Each of a lifter's four suction pads hangs on a removable arm, which is the part wanted here; 2,400 are used a year. Measured from its inner end, a 50 mm square tube with 3 mm corner radii enters 110 mm and is held by 10 mm cross pins at 25 and 85 mm. The pad's mount straddles the arm with ears 64.5 mm apart and a base 136 mm long. A loose 12.7 mm cross pin holds the mount, centred 417.5 mm from the inner end. When the glass lies flat, the pad pulls with up to 886 N, square to the arm and to the pins. Crews carry the arms by hand and fit them outdoors, so mass matters.

Both neighbours point to one standard section. A 63.5 mm square tube with a 6.35 mm wall enters the 64.5 mm ears with 1 mm of play, and its 50.8 mm bore takes the 50 mm inner tube with 0.8 mm. No machining is needed inside or out; the arm is sawn to 563 mm and cross-drilled.

Strength then comes easily. Where the inner tube ends, the pad's pull gives 886 N × 307.5 mm = 272 N m. Over 25.2 cm³ that is 11 MPa in 6061-T6 that no weld has softened. At 2.2 kg the arm is easy to carry.

All holes run through the middle of the side walls, where the pad's pull causes the least bending stress. Those for the fixed pins are 10 mm. The one for the loose pin is 13.5 mm, so it slides in freely. The length covers the mount's base beyond the pin.

The model, in build123d:

```python
"""Arm."""

from collections import namedtuple
from build123d import *

UP = Vector(0, 1, 0)
DOWN = -UP
BASE = (Align.CENTER, Align.CENTER, Align.MIN)
Bore = namedtuple("Bore", "at into d depth thread blind ream sink", defaults=(None, False, False, 0))


def tap_drill(thread):
    return thread.drill or thread.d - thread.pitch


TUBE, TUBE_WALL, TUBE_CORNER, BORE_CORNER = 63.5, 6.35, 1.5, 0.5  # 2 1/2 x 1/4 inch extrusion
SOCKET_LENGTH = 190
PAD_AT = 607.5
ARM_END = 753
ARM_LENGTH = ARM_END - SOCKET_LENGTH
STUB_PIN_D, STUB_PINS_AT = 10, (215, 275)
HITCH_INNER_HOLE = 13.5


def cross_hole(x, width, d):
    return Bore(Vector(x, width / 2, 0), DOWN, d, width)


ARM_HOLES = [cross_hole(x - SOCKET_LENGTH, TUBE, STUB_PIN_D) for x in STUB_PINS_AT] + [cross_hole(PAD_AT - SOCKET_LENGTH, TUBE, HITCH_INNER_HOLE)]


def drill(holes):
    for hole in holes:
        with Locations(Plane(hole.at, z_dir=hole.into)):
            Cylinder(hole.d / 2, hole.depth, align=BASE, mode=Mode.SUBTRACT)
            if hole.thread and hole.blind:
                Cylinder(tap_drill(hole.thread) / 2, hole.depth + 1.6 * hole.thread.pitch, align=BASE, mode=Mode.SUBTRACT)
            if hole.sink:
                Cone(hole.sink / 2, hole.d / 2, (hole.sink - hole.d) / 2, align=BASE, mode=Mode.SUBTRACT)


def square_section(plane, size, wall=TUBE_WALL, corner=TUBE_CORNER, bore_corner=BORE_CORNER):
    with BuildSketch(plane) as section:
        RectangleRounded(size, size, corner)
        RectangleRounded(size - 2 * wall, size - 2 * wall, bore_corner, mode=Mode.SUBTRACT)
    return section.sketch


with BuildPart() as arm:
    extrude(square_section(Plane.YZ, TUBE), ARM_LENGTH)
    drill(ARM_HOLES)

result = arm.part
```
